Near the end of each stroke this piece, carried on the piston, plugs the main exhaust so that trapped air brakes the load. The same piece must suit both faces of the piston. Distances run from the piston's face.
- Piston: a seat 26 mm across, 5.5 mm deep. A buffer with a 26 mm hole stands 2 mm proud round it and has to be kept in.
- An M8 screw clamps everything with 12.5 kN. On one side its 13 mm head and 15 mm washer sit in the piece; on the other, a 16 mm piston rod bears in it.
- Seal for 30 mm; with the piston at its stop, the lips touch about 5 mm from the face. At least 17 mm of travel in the seal.
- On the rod side it passes over a 22 mm tube, whose hub lies 28.6 mm from the face; the buffer gives 1.3 mm.
- 3,000 a year.

At 32 mm long, with 5.5 mm in the seat, the sleeve reaches 26.5 mm from the piston's face. That stops short of the hub even with the buffer squeezed. Less the 2.5 mm tapered nose and the 5 mm to the lips, 19 mm works in the seal.

I turn it from 6061-T6 bar and anodise it, because the 29.96 mm outside rubs on the seal at every stroke. The nose narrows to 28 mm, below the free lips, so it spreads them gently.

The neck is 25.96 mm for the seat and 7.5 mm long, and the step above it holds the buffer down. The 23 mm bore clears the 22 mm tube on one side and the screw head on the other. In the 8 mm base a 16 × 2 mm recess centres the rod or takes the washer, which leaves 6 mm of metal under the clamping force.

The model, in build123d:

```python
"""Cushion sleeve. z = 0 is the neck's end, on the seat's floor; the piston's face is at z = 5.5."""

import math
from build123d import *

DRILL_POINT = 140
EDGE = 0.4  # edge break
SEAL_LEAD_ANGLE = 30  # where a seal enters
BUFFER_PROUD = 2
SLEEVE_SEAT_D, SLEEVE_SEAT = 26, 5.5
PISTON_HOLE = 8.4
CUSHION_D, SLEEVE_PLAY = 30, 0.04
SLEEVE_D, SLEEVE_BORE, SLEEVE_L, SLEEVE_BASE = CUSHION_D - SLEEVE_PLAY, 23, 32, 8  # 19 mm of cushioning
SLEEVE_NECK_D, SLEEVE_NECK = SLEEVE_SEAT_D - SLEEVE_PLAY, SLEEVE_SEAT + BUFFER_PROUD  # its shoulder keeps the buffer in
SLEEVE_NOSE, SLEEVE_NOSE_D, SLEEVE_RECESS = 2.5, 28, 2
PISTON_ROD_D = 16


def half_section(*points):
    """An outline of (radius, z), to revolve about z."""
    return Face(Wire.make_polygon([(r, 0, z) for r, z in points]))


def ramp(across, angle=SEAL_LEAD_ANGLE):
    """Length of a seal's lead-in."""
    return across / math.tan(math.radians(angle))


def tip(d):
    """Length of a drill's point."""
    return d / 2 / math.tan(math.radians(DRILL_POINT / 2))


def hole(*steps, mouth=0.0, pointed=False, for_seal=False):
    """Cuts a hole of (diameter, depth) steps at the current locations, with a chamfered mouth."""
    top = ramp(mouth) if for_seal else mouth
    points = [(0, 0)] + ([(steps[0][0] / 2 + mouth, 0)] if mouth else [])
    for d, depth in steps:
        points += [(d / 2, -top), (d / 2, -depth)]
        top = depth
    points.append((0, -top - (tip(steps[-1][0]) if pointed else 0)))
    add(Solid.revolve(half_section(*points), 360, Axis.Z), mode=Mode.SUBTRACT)


def sleeve_outside():
    neck, r = SLEEVE_NECK_D / 2, SLEEVE_D / 2
    return [(neck - EDGE, 0), (neck, EDGE), (neck, SLEEVE_NECK), (r - EDGE, SLEEVE_NECK), (r, SLEEVE_NECK + EDGE), (r, SLEEVE_L - SLEEVE_NOSE), (SLEEVE_NOSE_D / 2, SLEEVE_L)]


with BuildPart() as sleeve:
    revolve(half_section((0, 0), *sleeve_outside(), (0, SLEEVE_L)), Axis.Z)
    with Locations((0, 0, SLEEVE_L)):
        hole((SLEEVE_BORE, SLEEVE_L - SLEEVE_BASE), (PISTON_HOLE, SLEEVE_L), mouth=EDGE)
    with Locations((0, 0, SLEEVE_BASE)):
        hole((PISTON_ROD_D, SLEEVE_RECESS), mouth=EDGE)

result = sleeve.part
```
